Your part holds down the clear dome over a boat's deck camera and keeps rain and spray out of the joint. 150 a year, in full sun.

Datum: the part's bottom face, on the dome's axis. The dome is 77 mm in diameter outside, with a lip 85 mm across and 2 mm thick that lies level with the datum. Below is a sponge gasket on a round base 124 mm across. Four M4 screws come up through that base on a 101 mm circle and reach 9 mm past the datum. A trim ring, 100 mm across, 5 mm high and sloping in to 85 mm at its top, is glued on top around the dome.

The camera's centre is 30 mm above the datum. It looks all round, and down to 10° below level, and must see over both your part and the ring.

All the faces that matter are round about one axis, so I turn it from black ASA tube, which stands the sun.

A recess 86 mm wide and 2 mm deep takes the lip flush, so the gasket below clamps lip and collar together. Water running down the dome would still reach the lip. I therefore cut a groove above it for a 2.5 mm O-ring. Between dome and groove there is 1.9 mm, which squeezes the cord by a quarter. The bore of 77.4 mm leaves the dome 0.2 mm all round.

The height is 16 mm. With the ring on top that makes 21, and the ring's edge then lies about 12° below the camera's centre, just outside the 10° line of sight. The threads are 12 mm deep and blind, so no screw hole opens to the weather. Outside, the collar starts at the base's 124 mm and curves in to 100 at the ring.

CAD program (OpenSCAD, mm):

```openscad
// Camera collar.

$fn = 96;

CAMERA_D = 124;
COLLAR_H = 16;
COLLAR_RIM = 4;
COLLAR_TOP_D = 100;
CAMERA_BOLT_R = 50.5;
DOME_D = 77;
DOME_LIP = [85, 2];
DOME_GLAND = [1.9, 3.2];
COLLAR_TAP = 12;
eps = 0.01;

r = CAMERA_D / 2;
top = COLLAR_TOP_D / 2;
bore = DOME_D / 2 + 0.2;
seat = DOME_LIP[0] / 2 + 0.5;
gland = DOME_D / 2 + DOME_GLAND[0];  // an O-ring round the dome keeps rain from its lip
lip_top = DOME_LIP[1];
roof = DOME_LIP[1] + DOME_GLAND[1];

// Points of the short arc from a to b, bulging to the right of that direction
function radius_arc(a, b, radius, steps = 24) =
    let (
        chord = norm(b - a),
        out = [b[1] - a[1], a[0] - b[0]] / chord,
        centre = (a + b) / 2 - out * sqrt(radius * radius - chord * chord / 4),
        middle = atan2(out[1], out[0]),
        half = asin(chord / 2 / radius)
    )
    [for (i = [0:steps])
        let (angle = middle - half + 2 * half * i / steps)
        centre + radius * [cos(angle), sin(angle)]];

module profile() {
    polygon(concat(
        [[bore, COLLAR_H], [bore, roof], [gland, roof], [gland, lip_top + 0.8], [gland + 0.6, lip_top],
         [seat, lip_top], [seat, 0], [r, 0]],
        radius_arc([r, COLLAR_RIM], [top, COLLAR_H], 40)
    ));
}

module camera_bolts(d, depth) {
    for (a = [45:90:315])
        rotate([0, 0, a])
            translate([CAMERA_BOLT_R, 0, -eps])
                cylinder(d = d, h = depth + eps);
}

difference() {
    rotate_extrude($fn = 360) profile();
    camera_bolts(4, COLLAR_TAP);
}
```
